A robot rolls along framed solar modules, and gusts can lift it with 200 N at each of four points. This piece must then catch the frame from below. It is fixed to the inner face of an upright end plate by two M6 threads, 28 mm apart and 24 mm above the frame's top. Measured inward from that face, the frame's edge is at 13 mm; its underside is 35 mm below its top, and 16.4 mm more must stay free, because a 20 mm step between modules tilts the robot and lifts the piece that far. An M18 sensor, 62 mm long, stands upright 28 mm inward, its face 16 mm above the frame. From the screws' middle, a brush turns 31 mm to one side and a wheel 26.5 mm to the other. When the robot docks, moving toward the wheel's side, a spring bolt that spans 31 to 61 mm below the frame's top, and whose tip is 14.5 mm from the plate, must be pushed back and then shoot behind the piece. Outdoors; 2,000 a year.

One folded strip does all three jobs: lip, upright and sensor shelf. It is 3 mm stainless 304, because the lip may rub on frames and would lose a coating. It is 48 mm wide, which fits between brush and wheel.

The lip reaches 24 mm inward, so it overlaps the frame by 11 mm. Its top lies 52 mm below the frame's top, 17 mm under the frame, against the 16.4 mm asked. With 200 N at the lip's tip, the upright bends with 200 × 22.5 = 4,500 N mm. Over 48 × 3² / 6 = 72 mm³ that is 63 MPa, well below yield.

The screw holes are slots with 10 mm of travel, to suit other frame depths. The shelf has an 18.5 mm hole for the sensor. The lip's leading corner is cut at 25°, back to 13 mm from the plate. That is behind the bolt's tip, so the slope pushes the bolt aside.

The model, in CadQuery:

```python
"""Hook. Its lip reaches under the module frame against wind, and slots set it to the frame's depth; its shelf takes an M18 end sensor"""

from math import radians, tan
import cadquery as cq

CLEAR = {3: 3.4, 4: 4.5, 5: 5.5, 6: 6.6, 8: 9}  # ISO 273 clearance holes
WHEEL_Y = -28
STEEL_T = 3
HOOK_W = 48
HOOK_TOP = 50
HOOK_BOTTOM = -55
HOOK_LIP = 24
HOOK_SHELF = 46
HOOK_SCREWS, HOOK_SCREW_Z, HOOK_ADJUST = 28, 24, 10
RAMP_DEPTH, RAMP_ANGLE = 11, 25  # the lip's corner that pushes the dock's catch back
SENSOR_HOLE = 18.5
SIDES = (-1, 1)


def hook_ramp():
    """What is cut off the lip's homeward corner, with the lip's edge along Y = 0."""
    half, run = HOOK_W / 2, RAMP_DEPTH / tan(radians(RAMP_ANGLE))
    return (
        cq.Workplane("XY")
        .polyline([(half - run, 0), (half, 0), (half, RAMP_DEPTH)])
        .close()
        .extrude(STEEL_T)
    )


t = STEEL_T
# sheet t thick, bent at an inside radius of t
hook = (
    cq.Workplane("YZ")
    .moveTo(-HOOK_SHELF, HOOK_TOP)
    .lineTo(-2 * t, HOOK_TOP)
    .tangentArcPoint((0, HOOK_TOP - 2 * t), relative=False)
    .lineTo(0, HOOK_BOTTOM + 2 * t)
    .tangentArcPoint((-2 * t, HOOK_BOTTOM), relative=False)
    .lineTo(-HOOK_LIP, HOOK_BOTTOM)
    .lineTo(-HOOK_LIP, HOOK_BOTTOM + t)
    .lineTo(-2 * t, HOOK_BOTTOM + t)
    .tangentArcPoint((-t, HOOK_BOTTOM + 2 * t), relative=False)
    .lineTo(-t, HOOK_TOP - 2 * t)
    .tangentArcPoint((-2 * t, HOOK_TOP - t), relative=False)
    .lineTo(-HOOK_SHELF, HOOK_TOP - t)
    .close()
    .extrude(HOOK_W / 2, both=True)
)

hook = hook.cut(hook_ramp().translate((0, -HOOK_LIP, HOOK_BOTTOM)))

sensor_hole = (
    cq.Workplane("XY", origin=(0, WHEEL_Y, HOOK_TOP))
    .circle(SENSOR_HOLE / 2)
    .extrude(-t)
)
slots = (
    cq.Workplane("XZ")
    .pushPoints([(s * HOOK_SCREWS / 2, HOOK_SCREW_Z) for s in SIDES])
    .slot2D(HOOK_ADJUST + CLEAR[6], CLEAR[6], 90)
    .extrude(t)
)
hook = hook.cut(sensor_hole).cut(slots)

result = hook
```
